This upper housing of a bench tube heater closes a tray 114 × 160 mm (corners R30 front, R19 rear) whose rim, at z = 15, has a rebate 1.2 in and 2.2 deep; the datum is the tray's centre at bench level, y rearwards. 2.9 mm screws rise through pillars ending at (±28, -66.5, 32) and (±36, 60, 54), and through a hot tub's ears, topped at (±20, -13 and 55, 55.5), which carry 100 N; a 71 × 47 block lifts out at y = 21 under an 85 × 63 lid, seated at z = 65.5, with a 54 mm hinge on 2 mm pins at y = 56.5, z = 69.5, opening 105°. A 24° panel from y = -20, z = 63.8 takes a 0.25 film, a 79 × 23 × 1 pane beneath it, a 74 × 19 display and five keys on a board 6.9 below; the rear takes an M12 socket and a 19.2 × 13 rocker, the sides let out fan air at z = 20 to 30 and each hold two wires. Ethanol wipes; 5,000 yearly.

Flame-retardant PC-ABS, injection moulded, gives a tough housing with bosses and hinge lugs in one piece. Walls are 2.5 mm, drafted, and thin to 2 mm at a flat rear recess for socket and rocker.

A tongue 1.1 mm thick and 2 mm long drops into the tray's rebate with 0.2 mm play. Bosses of 6 mm with 2.4 mm pilots, 8.5 deep, take the screws from below. The deck's opening is a funnel, 77 × 53 at the top and about 75 × 51 below, which leads the block in. A rim 3 mm high around it turns spills away.

Two 4 mm lugs hold the hinge pins, and their sloped backs stop the lid at about 107°, just past the 105° asked. Ten slots a side, 16 × 4.2 mm, pass the fan's air. The panel is recessed for the film, and its key openings are wide enough that the shell never stops a stroke. Slotted ribs on the side walls grip wires.

The model, in build123d:

```python
"""Shell."""

import functools
import math
from build123d import *

UP = (Align.CENTER, Align.CENTER, Align.MIN)


def four(x, y, middle=0):
    return [(i * x, middle + j * y) for j in (-1, 1) for i in (-1, 1)]


WALL = 2.5
ROOT_R = 0.8  # at the roots of bosses
DRAFT = 1
FLOOR_Z, SEAM_Z, DECK_Z = 5.5, 15, 65.5
WIDTH, DEPTH = 114, 160
FRONT_R, REAR_R = 30, 19
WALL_ROWS = [(SEAM_Z, 0, 0, 0, 0), (32, 0.6, 4.3, 0.9, 0.7), (49, 2.9, 9, 4.5, 1.5), (66, 8.6, 14.3, 13.5, 2.3)]  # height; how far sides, front and rear lean in; how much the corners tighten
EDGE_R = 6
BROW_R = 15
SLOPE = 24
PANEL = Plane((0, -20, 63.8), x_dir=(1, 0, 0), z_dir=(0, -math.sin(math.radians(SLOPE)), math.cos(math.radians(SLOPE))))  # origin: the overlay's top edge
LAP, LAP_H, PLAY = 1.2, 2, 0.2  # the shell's tongue in the base's rebate
VENTS, VENT_PITCH, VENT_Y, VENT_Z = 10, 6.9, 21, 24.3
VENT_L, VENT_W, VENT_LEAN = 16, 4.2, 25
BOSS_D = 6
PILOT = 2.4
PILOT_DEPTH = 8.5
CASE_SCREWS = [(s * x, y, z) for x, y, z in ((28, -66.5, 32), (36, 60, 54)) for s in (-1, 1)]  # where boss meets pillar
CLIP_X, CLIP_L, CLIP_T, CLIP_DEPTH = 49.5, 9.6, 1.2, 5  # slotted ribs on the side walls, which grip the wires
CLIPS = {"front": (CLIP_X, -26, 3.1), "rear": (CLIP_X, 60, 3.1), "left": (-CLIP_X, -26, 2.2)}  # x, y, slot
PORT = Plane((0, 77, 26), x_dir=(-1, 0, 0), z_dir=(0, math.cos(math.radians(DRAFT)), math.sin(math.radians(DRAFT))))
PORT_W, PORT_LOW, PORT_HIGH, PORT_T = 50, -8.5, 22, 2
SOCKET_X = -14
SOCKET_D = 12
SOCKET_FLATS = 11
ROCKER_X = 11
ROCKER_CUT = (19.2, 13)
BAY_Y = 21
MOUTH, MOUTH_FLARE = (77, 53, 4), 10  # the deck's opening, a funnel that leads the block in
RIM_T, RIM_H = 1.5, 3
EAR_Z = 53
COLLAR_SCREWS = four(20, 34)
LID_W = 63
HINGE_OFF = 4
STRIP_L = 54
HINGE_Y, HINGE_Z = BAY_Y + LID_W / 2 + HINGE_OFF, DECK_Z + HINGE_OFF
LUG_T, LUG_TAIL, LID_OPEN = 4, 9, 105
PIN_D = 2
LUG_X = STRIP_L / 2 + PLAY
OVERLAY = [(41.6, 0, 2), (46, -33, 30), (35, -51.3, 14)]  # right half: x, y, corner radius
OVERLAY_T, EMBOSS = 0.254, 0.35  # 10 mil hard-coated film, with no adhesive within 1 of a key
WINDOW_Y = -18.5
KEYS, KEY_Y = [(-30, 12), (-15, 12), (0, 12), (15, 12), (30.5, 13)], -37  # x, diameter
KEY_H = 7
PANE_L, PANE_W, PANE_R, PANE_T, PANE_Y = 79, 23, 1, 1, WINDOW_Y + 0.5
LCD_L = 74
LCD_W = 19
LCD_PLAY = 0.6
BOARD_BOSS_D = 4.5
BOARD_PILOT = 1.8
BOARD_PILOT_DEPTH = 5.5
BOARD_SCREWS = [(s * x, y) for x, y in ((41.5, WINDOW_Y), (22.5, -45.5)) for s in (-1, 1)]
FRONT = PANEL.offset(EMBOSS - OVERLAY_T - KEY_H)  # the board's front face


def on(plane, x=0, y=0, z=0):
    return plane.from_local_coords((x, y, z))


def both_halves(half):
    return half + [(-x, y, r) for x, y, r in reversed(half)]


def rounded(corners):
    """A polygon with a radius of its own at each corner."""
    with BuildSketch(mode=Mode.PRIVATE) as shape:
        Polygon(*[c[:2] for c in reversed(corners)], align=None)
        for x, y, r in corners:
            fillet(shape.vertices().sort_by_distance((x, y, 0))[0], r)
    return shape.sketch


def plan(inset=0, side=0, front=0, rear=0, tighter=0):
    """The housing's outline from above."""
    x, less = WIDTH / 2 - side - inset, inset + tighter
    return rounded(both_halves([(x, DEPTH / 2 - rear - inset, REAR_R - less), (x, -DEPTH / 2 + front + inset, FRONT_R - less)]))


@functools.cache
def hood(inset=0):
    """The shell as a solid, inset from its outer faces."""
    slope = PANEL.offset(-inset)
    on_slope = lambda z: (slope.origin.Y + (z - slope.origin.Z) / math.tan(math.radians(SLOPE)), z)
    with BuildPart(mode=Mode.PRIVATE) as body:
        for z, *lean in WALL_ROWS:
            with BuildSketch(Plane.XY.offset(z)):
                add(plan(inset * (1 + lean[0] / 50), *lean))
        loft()
        with BuildSketch(Plane.YZ) as profile:
            Polygon(on_slope(FLOOR_Z), (DEPTH, FLOOR_Z), (DEPTH, DECK_Z - inset), on_slope(DECK_Z - inset), align=None)
            fillet(profile.vertices().sort_by(Axis.X)[1], BROW_R - inset)
        extrude(amount=WIDTH, both=True, mode=Mode.INTERSECT)
        top = [f for f in body.faces() if f.normal_at().Z > 0.9]
        fillet([e for f in top for e in f.edges() if e.geom_type == GeomType.BSPLINE or sum(e in g.edges() for g in top) == 1], EDGE_R - inset)
    return body.part


def vents():
    """The right side's slots."""
    with BuildPart(mode=Mode.PRIVATE) as slots:
        with BuildSketch(Plane.YZ.offset(WIDTH / 2 - 2 * WALL)):
            with Locations((VENT_Y, VENT_Z)), GridLocations(VENT_PITCH, 0, VENTS, 1):
                SlotOverall(VENT_L, VENT_W, rotation=90 + VENT_LEAN)
        extrude(amount=20)
    return slots.part


def ports():
    """The flat recess in the rear wall, with the holes for socket and switch."""
    with BuildPart(mode=Mode.PRIVATE) as cut:
        with BuildSketch(PORT):
            with Locations((0, (PORT_LOW + PORT_HIGH) / 2)):
                RectangleRounded(PORT_W, PORT_HIGH - PORT_LOW, 2)
        extrude(amount=20, dir=(0, 1, 0))
        with BuildSketch(PORT):
            with Locations((SOCKET_X, 0)):
                Circle(SOCKET_D / 2 + 0.1)
                Rectangle(2 * SOCKET_D, SOCKET_FLATS + 0.2, mode=Mode.INTERSECT)
            with Locations((ROCKER_X, 0)):
                Rectangle(ROCKER_CUT[0] + 0.2, ROCKER_CUT[1])  # longer in a wall over 1.5 thick
        extrude(amount=2 * PORT_T, dir=(0, -1, 0))
    return cut.part


def bay_opening():
    with BuildPart(mode=Mode.PRIVATE) as cut:
        with BuildSketch(Plane.XY.offset(DECK_Z + RIM_H)):
            with Locations((0, BAY_Y)):
                RectangleRounded(*MOUTH)
        extrude(amount=-RIM_H - WALL, taper=MOUTH_FLARE)
    return cut.part


def clip(x, y, slot):
    """A rib on a side wall, with a slot for wires in its lower edge."""
    with BuildPart(mode=Mode.PRIVATE) as rib:
        with BuildSketch(Plane.XY.offset(SEAM_Z)), Locations((x + math.copysign(1.5, x), y)):
            Rectangle(CLIP_L, CLIP_T)
        extrude(amount=DECK_Z - SEAM_Z, taper=-DRAFT / 2)
        with BuildSketch(Plane.XZ.offset(-y)), Locations((x, SEAM_Z)):
            SlotOverall(2 * CLIP_DEPTH, slot, rotation=90)
        extrude(amount=CLIP_T, both=True, mode=Mode.SUBTRACT)
    return rib.part


def lug():
    """A hinge lug about its pin. The open lid lies on its back."""
    lean, front = math.radians(LID_OPEN - 90 + DRAFT), HINGE_OFF - 0.6
    back = lambda y: (y, (HINGE_OFF - y * math.sin(lean)) / math.cos(lean))
    with BuildPart(mode=Mode.PRIVATE) as body:
        with BuildSketch(Plane.YZ):
            add(rounded([(-front, front, front - 0.2), (*back(3), 1), (*back(LUG_TAIL + 0.8), 0.5), (LUG_TAIL + 1, -HINGE_OFF - 1, 0.2), (-front - 0.2, -HINGE_OFF - 1, 0.2)]))
        extrude(amount=LUG_T / 2, both=True)
        draft(body.faces().filter_by(Axis.X), Plane.XY.offset(-HINGE_OFF), DRAFT / 2)
    return body.part


def shell_moulding():
    with BuildPart() as room:
        add(hood(WALL))
        with BuildSketch(PORT.offset(-PORT_T)):  # the wall steps in behind the ports
            with Locations((0, 5)):
                Trapezoid(PORT_W + 2 * WALL, 2 * PORT_HIGH, 90 + DRAFT)
        extrude(amount=10, mode=Mode.SUBTRACT)
        for x, y, z in CASE_SCREWS + [(x, BAY_Y + y, EAR_Z + WALL) for x, y in COLLAR_SCREWS]:
            with BuildSketch(Plane.XY.offset(z)), Locations((x, y)):
                Circle(BOSS_D / 2)
            extrude(amount=15, taper=-DRAFT, mode=Mode.SUBTRACT)
            fillet(room.edges(Select.NEW), ROOT_R)
        with BuildPart(mode=Mode.SUBTRACT):  # the board's bosses stand upright, with sloped seats
            for x, y in BOARD_SCREWS:
                with BuildSketch(Plane(on(FRONT, x, y - 1) - (0, 0, 2))):
                    SlotOverall(BOARD_BOSS_D + 1.4, BOARD_BOSS_D, rotation=90)
                extrude(amount=KEY_H + 3, taper=-DRAFT)
            split(bisect_by=FRONT)
        fillet(room.edges(Select.NEW), ROOT_R)
        add([clip(*at) for at in CLIPS.values()], mode=Mode.SUBTRACT)
    with BuildPart() as shell:
        add(hood())
        add(room.part, mode=Mode.SUBTRACT)
        with BuildSketch(Plane.XY.offset(SEAM_Z)):  # tongue
            add(plan(LAP + PLAY))
            add(plan(WALL), mode=Mode.SUBTRACT)
        extrude(amount=-LAP_H)
        with BuildSketch(Plane.XY.offset(DECK_Z)), Locations((0, BAY_Y)):  # rim that keeps spills out of the bay
            RectangleRounded(*MOUTH)
            offset(amount=RIM_T)
        extrude(amount=RIM_H, taper=DRAFT)
        for side in (-1, 1):
            with Locations((side * (LUG_X + LUG_T / 2), HINGE_Y, HINGE_Z)):
                add(lug())
        with BuildSketch(PANEL.offset(-OVERLAY_T)):  # recess for the overlay
            add(rounded(both_halves(OVERLAY)))
            offset(amount=PLAY)
        extrude(amount=2, dir=(0, 0, 1), mode=Mode.SUBTRACT)
        with BuildSketch(PANEL.offset(-OVERLAY_T - PANE_T)), Locations((0, PANE_Y)):  # rebate for the pane
            RectangleRounded(PANE_L + 2 * PLAY, PANE_W + 1.4, PANE_R)
        extrude(amount=2, dir=(0, 0, 1), mode=Mode.SUBTRACT)
        with BuildSketch(PANEL.offset(-OVERLAY_T - PANE_T)):  # openings for display and keys
            with Locations((0, WINDOW_Y + 0.4)):
                Rectangle(LCD_L + 2 * LCD_PLAY, LCD_W + 2 * LCD_PLAY + 0.5)
            for x, d in KEYS:  # wider than each key's raised flat, so that the shell never stops its stroke
                with Locations((x, KEY_Y - 0.4)):
                    Circle(d / 2 - PLAY)
        extrude(amount=WALL, dir=(0, 0, 1), both=True, mode=Mode.SUBTRACT)
        add([vents(), vents().mirror(Plane.YZ), ports(), bay_opening()], mode=Mode.SUBTRACT)
        with Locations(*CASE_SCREWS, *[(x, BAY_Y + y, EAR_Z + WALL) for x, y in COLLAR_SCREWS]):
            Cylinder(PILOT / 2, PILOT_DEPTH, align=UP, mode=Mode.SUBTRACT)
        with Locations((0, HINGE_Y, HINGE_Z)):
            Cylinder(PIN_D / 2, WIDTH, rotation=(0, 90, 0), mode=Mode.SUBTRACT)
    return shell.part


with BuildPart() as shell:
    add(shell_moulding())
    with Locations(FRONT), Locations(*BOARD_SCREWS):  # drilled after moulding
        Cylinder(BOARD_PILOT / 2, BOARD_PILOT_DEPTH, align=UP, mode=Mode.SUBTRACT)

result = shell.part
```
